Floor and ends of a wire feeder that rides on a robot's arm; a separate hood closes sides and top. Datum: the middle of the floor's underside; x forward, y across, z up, in mm.

- Mounting threads, M5, at x ±122, y ±66, in a 10 mm board under the floor that insulates the case from the arm. The board has 10 mm holes below the wire drive's screws, as room for nuts.
- Wire drive, 2.4 kg, on the floor, with M5 screws at x 30 and 115, y −34 and −18.
- Hood: 330 long, inner faces at y ±78, underside of its top at z 206. Its M5 screws enter sideways at x ±150, z 40 and 166.
- Front plate on the end at x 165, with M5 screws at y ±34, z 13 and 194.
- M16 fittings in front at (y, z) = (0, 100), (0, 138) and (48, 38); behind at (0, 100) and (−45, 40).
- A recessed grip in front, 72 x 26, from y −10 and z 154.
- The drive must stay reachable from both sides.
- 400 a year; dust and spatter.

One blank can give the floor and both ends, with the sides left open for work on the drive. I cut it by laser from 2 mm DC01, bend it and powder-coat it. At 400 a year it needs no press tool.

The ends stand up 90° from the floor. Each has a return down both sides, 20 mm deep beyond its bend, which stiffens the end and lies against the hood at ±78 mm. The hood's screws go into these returns.

Two millimetres of sheet would hold only 2.5 turns of M5. So there are sixteen 6.4 mm holes for clinch nuts: eight for the hood, four for the front plate and four for the wire drive. They are drilled after bending, so the bends' errors don't shift them.

The fittings have 16.5 mm holes, and the grip has its window. The front plate also has a narrow upright slot, 6 x 37 mm, through which nothing passes. The same slot in this end would let dust and spatter in, so the sheet stays whole there and closes the plate's slot from behind. I ask the plate's designer to leave that slot out too, as it would only gather dust. The blank's edges are brushed before bending, as hands reach in here.

The part in CadQuery (millimetres):

```python
"""Feeder case."""

import math
import cadquery as cq

CLEARANCE = {3: 3.4, 4: 4.5, 5: 5.5, 6: 6.6, 8: 9, 10: 11, 12: 13.5, 16: 18}


def grid(first, second):
    return [(a, b) for a in first for b in second]


BRUSHED_EDGE = 0.3  # on cut edges that a hand meets
CASE_SHEET = 2
FEEDER_X = 32
FEEDER_SPOTS = grid((-90, 154), (-66, 66))
WIRE_DRIVE_SPOTS = grid((30, 115), (-34, -18))
CASE_END = 165
CASE_SIDE = 80
CASE_TOP = 208
CASE_BEND = 2
WIRE_LINE = (0, 100)
CASE_CORNER = CASE_BEND + CASE_SHEET
CASE_WALL = CASE_SIDE - CASE_SHEET - CASE_CORNER
CASE_SPOTS = grid((-150, 150), (40, 166))
PANEL_SPOTS = grid((-34, 34), (13, 194))
FITTING_HOLE = 16.5
CASE_GRIP = (-10, 62, 154, 180)
GRIP_RADIUS = 4
CLINCH_HOLE = 6.4
GAS_NIPPLE, TORCH_SOCKET, CONTROL_PLUG = (0, 138), (48, 38), (-45, 40)  # the first two are spare while it feeds cold wire

BEND_X = CASE_END - CASE_CORNER
WALL_HEIGHT = CASE_TOP - CASE_SHEET - CASE_CORNER - 0.5
RETURN_FOOT = CASE_CORNER + 6
RETURN_LENGTH = WALL_HEIGHT - 12
RETURN_DEPTH = 20


def bend_section(plane, centre, side):
    """A quarter ring round the centre, from local +x toward local y of that side."""
    c = math.sqrt(0.5)
    inner, outer = CASE_BEND, CASE_CORNER
    return (
        cq.Workplane(plane, origin=centre)
        .moveTo(inner, 0)
        .lineTo(outer, 0)
        .threePointArc((outer * c, side * outer * c), (0, side * outer))
        .lineTo(0, side * inner)
        .threePointArc((inner * c, side * inner * c), (inner, 0))
        .close()
    )


def case_wall():
    """An end of the feeder case, with a return on each side."""
    wall = (
        cq.Workplane("XY")
        .box(CASE_SHEET, 2 * CASE_WALL, WALL_HEIGHT, centered=(False, True, False))
        .translate((CASE_END - CASE_SHEET, 0, CASE_CORNER))
        .edges("|Y and >Z")
        .chamfer(BRUSHED_EDGE)
    )
    floor_bend = bend_section("XZ", (BEND_X, 0, CASE_CORNER), -1).extrude(CASE_WALL, both=True)
    return_bend = bend_section("XY", (BEND_X, CASE_WALL, RETURN_FOOT), 1).extrude(RETURN_LENGTH)
    lip = (
        cq.Workplane("XY")
        .box(RETURN_DEPTH, CASE_SHEET, RETURN_LENGTH, centered=False)
        .translate((BEND_X - RETURN_DEPTH, CASE_WALL + CASE_BEND, RETURN_FOOT))
        .edges("|Y and <X")
        .fillet(3)
        .faces("<Y or >Y")
        .edges("not >X")
        .chamfer(BRUSHED_EDGE)
    )
    side = return_bend.union(lip)
    return wall.union(floor_bend).union(side).union(side.mirror("XZ"))


def drills(plane, origin, spots, d, reach):
    """Round cutters that reach both ways from a plane."""
    return cq.Workplane(plane, origin=origin).pushPoints(spots).circle(d / 2).extrude(reach, both=True)


# floor and folded ends
floor = (
    cq.Workplane("XY")
    .box(2 * BEND_X, 2 * (CASE_SIDE - 2.5), CASE_SHEET, centered=(True, True, False))
    .edges("|X")
    .chamfer(BRUSHED_EDGE)
)
end = case_wall()
case = floor.union(end).union(end.mirror("YZ"))

# grip
y0, y1, z0, z1 = CASE_GRIP
grip = (
    cq.Workplane("YZ", origin=(CASE_END, (y0 + y1) / 2, (z0 + z1) / 2))
    .rect(y1 - y0, z1 - z0)
    .extrude(CASE_CORNER, both=True)
    .edges("|X")
    .fillet(GRIP_RADIUS)
)
case = (
    case.cut(grip)
    .edges(cq.selectors.BoxSelector((CASE_END - 3, y0 - 1, z0 - 1), (CASE_END + 1, y1 + 1, z1 + 1), boundingbox=True))
    .filter(lambda e: e.BoundingBox().xlen < 1)
    .chamfer(BRUSHED_EDGE)
)

# fittings and feeder screws
case = (
    case.cut(drills("YZ", (CASE_END, 0, 0), [WIRE_LINE, GAS_NIPPLE, TORCH_SOCKET], FITTING_HOLE, CASE_CORNER))
    .cut(drills("YZ", (-CASE_END, 0, 0), [WIRE_LINE, CONTROL_PLUG], FITTING_HOLE, CASE_CORNER))
    .cut(drills("XY", (-FEEDER_X, 0, 0), FEEDER_SPOTS, CLEARANCE[5], CASE_CORNER))
)

# clinch nuts
case = (
    case.cut(drills("XZ", (0, 0, 0), CASE_SPOTS, CLINCH_HOLE, CASE_SIDE))
    .cut(drills("YZ", (CASE_END, 0, 0), PANEL_SPOTS, CLINCH_HOLE, CASE_CORNER))
    .cut(drills("XY", (0, 0, 0), WIRE_DRIVE_SPOTS, CLINCH_HOLE, CASE_CORNER))
)

result = case
```
